This circuit board is also the chassis of a classroom buggy; 2,000 a year. In mm from the axle's middle, with the nose toward −x: tyres of 45 mm diameter have their inner sides at y ±39; motor brackets take M2 screws at (±10, ±31); M3 pillar screws pass at (−40, ±8) and (−13, ±8); castor nuts with 2.8 pilots sit at (−90.5, 0) and (−69.5, 0); controller posts with 4.1 pilots stand at y ±12 and x −90.8, −83, −73.8, −66.1, −56.9 and −49.2, except (−90.8, 12) and (−83, −12), and a USB plug enters at x −96. It passes a 10 mm pen at the origin, holds two line sensors astride a 20 mm tape, two forward light sensors, buzzer, slide switch, pin headers and motor sockets on their standard pins, takes crocodile clips, connects an accessory through 2.8 mm holes at (−82.4, 27.5) for VCC, (−82.4, −27.5) for GND and (−89, −25) for its signal, and bears 13 N upward at a tyre, y ±48.3, or 17 N at the castor, x −80.

FR4 of 1.6 mm, etched and then routed, gives circuit and structure in one piece. A tyre's 13 N stresses it most, at the rear pillar holes. With the 39 mm strip between the wheels taken alone, 13 x 40 = 520 N mm over 15 mm³ is 35 MPa, which is low for FR4.

The board is 94 mm wide ahead of the wheels and 75 mm between them, 1.5 mm clear of each tyre. The nose is an arc of 70 mm radius with a 14.6 mm notch, so that a thick USB plug grip doesn't strike the edge. An ear 6 mm wide at each front corner carries a light sensor forward.

Eight 4 mm clip holes lie 5 mm inside the long edges, each behind a notch 1.4 mm deep that keeps a clip from sliding. The line sensors' holes are centred 38.6 mm apart, outside the posts and 9 mm beyond the tape's edges. The pen hole is 11 mm. Inner corners have radii of 0.5 to 1 mm for a small router bit.

The part in CadQuery (millimetres):

```python
"""Main board. z = 0 is its underside; the middle of the axle lies 6.6 mm above the origin."""

import math
import cadquery as cq

SIDES = (-1, 1)  # left, right
BOARD = 1.6  # FR4
M2_CLEAR = 2.2
M3_CLEAR = 3.4
SOLDER_NUT_HOLE = 3
GEARBOX_Y = 42
EAR_X = 10
EAR_Y = 11
MAIN_HALF = 47
NOSE_X = -100.8
NOSE_R = 70
FEELER_X = -91.7
FEELER_W = 6
FEELER_HOLE = 1.5
ARCH_X = -25
ARCH_Y = 37.5
TAIL_X = 14.3
CORNER_R = 3
ROUTER_R = 1
USB_NOTCH_W = 14.6  # clears a micro-USB plug
USB_NOTCH_X = -95.5
PEN_D = 11
CLIP_XS = (-73.3, -65.6, -54.7, -47)
CLIP_Y = 42
CLIP_HOLE = 4
CLIP_NOTCH = (6.4, 4.2, 1.4)  # mouth, bottom, depth
WIRE_HOLE = 1
WIRE_OFFSET = (1.3, 3.4)  # from a clip hole to the wire hole of its pad
ACCESSORY_HOLES = {"VCC": (-82.4, 27.5), "GND": (-82.4, -27.5), "ACCY": (-89, -25)}
ACCESSORY_HOLE = 2.8
CRUMBLE_XS = (-90.8, -83, -73.8, -66.1, -56.9, -49.2)  # the last two, for the motors
CRUMBLE_Y = 12
CRUMBLE_SPARE = ((0, 1), (1, -1))  # pad and side that take no screw
POST_HOLE = 4.2
POSTS = [(x, s * CRUMBLE_Y) for s in SIDES for k, x in enumerate(CRUMBLE_XS) if (k, s) not in CRUMBLE_SPARE]
PILLAR_XS = (-40, -13)
PILLAR_Y = 8
PILLARS = [(x, s * PILLAR_Y) for x in PILLAR_XS for s in SIDES]
CASTOR_X = -80
CASTOR_SCREWS = 21
CASTOR_HOLES = [(CASTOR_X + s * CASTOR_SCREWS / 2, 0) for s in SIDES]
BRACKET_HOLES = [(t * EAR_X, s * (GEARBOX_Y - EAR_Y)) for s in SIDES for t in SIDES]
PITCH = 2.54
PIN_HOLE = 1
HEADERS = {"left": (-67.2, -29.2, 5), "right": (-68.1, 29.2, 2)}  # middle and columns
SWITCH_AT = (9.4, 10.3)
SWITCH_PITCH = 2
SWITCH_PIN_HOLE = 0.9
SWITCH_LEGS = 8.2  # the steel frame's two legs are soldered through the board and take the finger's force
SWITCH_LEG_HOLE = 1.5
SWITCH_PINS = [(SWITCH_AT[0], SWITCH_AT[1] + k * SWITCH_PITCH) for k in (-1, 0, 1)]
SWITCH_LEG_HOLES = [(SWITCH_AT[0], SWITCH_AT[1] + s * SWITCH_LEGS / 2) for s in SIDES]
BUZZER_AT = (-30.3, -31.7)
BUZZER_PINS = 7.6
SENSOR_AT = (-85, 19.3)  # Vishay TCRT5000, range 15 mm; both hang the same way round, 8.9 mm over the floor
SENSOR_PEGS = 5.3
SENSOR_PEG_HOLE = 1.6
SENSOR_KEY = (4.65, -2.45)  # a third, thin peg, so that it fits one way only
SENSOR_LEGS = (5.5, 2.54)
SENSOR_PINS = [(u * SENSOR_LEGS[0] / 2, v * SENSOR_LEGS[1] / 2) for u, v in ((1, 1), (1, -1), (-1, -1), (-1, 1))]  # cathode, anode, collector, emitter
SENSORS = [(SENSOR_AT[0], s * SENSOR_AT[1]) for s in SIDES]
SOCKET_AT = (-23, 15.2)  # JST PH motor sockets, under the battery deck that the pillars carry
SOCKET_PITCH = 2
SOCKET_HOLE = 0.8


def header_pins(name):
    x, y, columns = HEADERS[name]
    return [(x + (k - (columns - 1) / 2) * PITCH, y + s * PITCH / 2) for k in range(columns) for s in SIDES]


def wire_hole(k, x, y):
    """The small hole of the k-th clip pad of a row: inboard, and toward the other pad of its pair."""
    return x + (-1) ** k * WIRE_OFFSET[0], y - math.copysign(WIRE_OFFSET[1], y)


def clip_notches(xs, edge):
    """A notch in both long edges at each clip pad keeps a crocodile clip from sliding off."""
    mouth, bottom, depth = CLIP_NOTCH
    notch = ((-mouth / 2, 0), (-bottom / 2, -depth), (bottom / 2, -depth), (mouth / 2, 0))
    return [(x + u, edge + v) for x in xs for u, v in notch]


def corners(*places):
    """Picks the upright edges at these places."""
    return lambda e: any(math.hypot(e.Center().x - x, e.Center().y - y) < 0.01 for x, y in places)


def notch_corners(xs, edge):
    return [(x + s * CLIP_NOTCH[1] / 2, edge - CLIP_NOTCH[2]) for x in xs for s in SIDES]


def nose_x(y):
    return NOSE_X + NOSE_R - math.sqrt(NOSE_R ** 2 - y ** 2)


root, notch = MAIN_HALF - FEELER_W, USB_NOTCH_W / 2
nose_middle = (notch + root) / 2

# the right half, then its mirror image
board = (
    cq.Workplane("XY")
    .moveTo(USB_NOTCH_X, 0)
    .lineTo(USB_NOTCH_X, notch)
    .lineTo(nose_x(notch), notch)
    .threePointArc((nose_x(nose_middle), nose_middle), (nose_x(root), root))
    .lineTo(FEELER_X, root)
    .threePointArc((FEELER_X - FEELER_W / 2, root + FEELER_W / 2), (FEELER_X, MAIN_HALF))
    .polyline(
        clip_notches(CLIP_XS, MAIN_HALF) + [(ARCH_X, MAIN_HALF), (ARCH_X, ARCH_Y), (TAIL_X, ARCH_Y), (TAIL_X, 0)],
        includeCurrent=True,
    )
    .close()
    .extrude(BOARD)
)
board = board.edges("|Z").filter(corners((ARCH_X, MAIN_HALF), (TAIL_X, ARCH_Y))).fillet(CORNER_R)
board = (
    board.edges("|Z")
    .filter(corners((ARCH_X, ARCH_Y), (USB_NOTCH_X, notch), (nose_x(notch), notch), *notch_corners(CLIP_XS, MAIN_HALF)))
    .fillet(ROUTER_R)
)
board = board.edges("|Z").filter(corners((nose_x(root), root))).fillet(ROUTER_R / 2)
board = board.mirror("XZ", union=True)

for d, places in (
    (CLIP_HOLE, [(x, s * CLIP_Y) for x in CLIP_XS for s in SIDES]),
    (WIRE_HOLE, [wire_hole(k, x, s * CLIP_Y) for k, x in enumerate(CLIP_XS) for s in SIDES]),
    (PEN_D, [(0, 0)]),
    (FEELER_HOLE, [(FEELER_X, s * (MAIN_HALF - FEELER_W / 2)) for s in SIDES]),
    (ACCESSORY_HOLE, list(ACCESSORY_HOLES.values())),
    (POST_HOLE, POSTS),
    (M3_CLEAR, PILLARS),
    (M2_CLEAR, BRACKET_HOLES),
    (SOLDER_NUT_HOLE, CASTOR_HOLES),
    (PIN_HOLE, header_pins("left") + header_pins("right") + [(BUZZER_AT[0], BUZZER_AT[1] + s * BUZZER_PINS / 2) for s in SIDES]),
    (SENSOR_PEG_HOLE, [(x, y + t * SENSOR_PEGS / 2) for x, y in SENSORS for t in SIDES]),
    (PIN_HOLE, [(x + u, y + v) for x, y in SENSORS for u, v in (*SENSOR_PINS, SENSOR_KEY)]),
    (SWITCH_PIN_HOLE, SWITCH_PINS),
    (SWITCH_LEG_HOLE, SWITCH_LEG_HOLES),
    (SOCKET_HOLE, [(SOCKET_AT[0], s * SOCKET_AT[1] + t * SOCKET_PITCH / 2) for s in SIDES for t in SIDES]),
):
    board = board.cut(cq.Workplane("XY").pushPoints(places).circle(d / 2).extrude(BOARD))

result = board
```
